Two keyed pulleys on a stone saw must be kept from creeping off their shafts, both by the same part. One hub has a 70 mm bore and is 123 mm across at its end face. The other has a 65 mm bore, and its end face lies in a recess 110 mm across. Their keyways reach 39.8 and 36.8 mm from the axis, and both bores end in a 1 mm chamfer.

Each shaft stops 2 mm short of the hub's face and has an M20 thread in its centre; the lock washer under the screw's head is 39 mm across. A steady pull of 20 kN is wanted. The belts bring spray and dust. With two on every machine, 200 are needed a year.

A plain disc is enough: 90 mm across, 8 thick, with a 22 mm hole for the M20 screw. At a radius of 45 mm it covers both keyways, so it also keeps the keys in. It drops into the 110 mm recess with 10 mm all round.

The disc bends between the lock washer's edge and the outer edge of the bore's chamfer, 16.5 mm apart on the larger bore. Across a diameter, 20,000 x 16.5 / 3.14 = 105,000 N mm acts on (90 - 22) x 8² / 6 = 725 mm³. That is a mean of 145 N/mm², within what S235 bears. At the hole's edge the stress is about twice the mean, some 300 N/mm², so the steel yields a little there from about 15 kN, at the first tightening. The whole section gives way only at about 1.5 x 32 = 48 kN, so the disc holds the 20 kN.

It also sets a limit. At about 32 kN the mean stress reaches the 235 N/mm² at which S235 yields and the disc begins to dish for good, far below what an M20 screw can pull, so the screw must be tightened to a stated torque and not by feel. For 20 kN that is about 0.2 x 20,000 N x 0.02 m = 80 N m.

The laser cuts the disc from plate, and zinc plating protects it.

The part in FreeCAD (millimetres):

```python
"""Pulley washer."""

import FreeCAD as App
import Part
from FreeCAD import Vector

CLEARANCE = {5: 5.5, 6: 6.6, 8: 9, 10: 11, 12: 13.5, 16: 17.5, 20: 22, 24: 26}  # ISO 273 medium
PULLEY_WASHER_D = 90
WASHER_T = 8

outside = PULLEY_WASHER_D
bore = CLEARANCE[20]
thickness = WASHER_T

piece = Part.makeCylinder(outside / 2, thickness)
piece = piece.cut(Part.makeCylinder(bore / 2, thickness + 2, Vector(0, 0, -1)))

result = piece
Part.show(result)
```
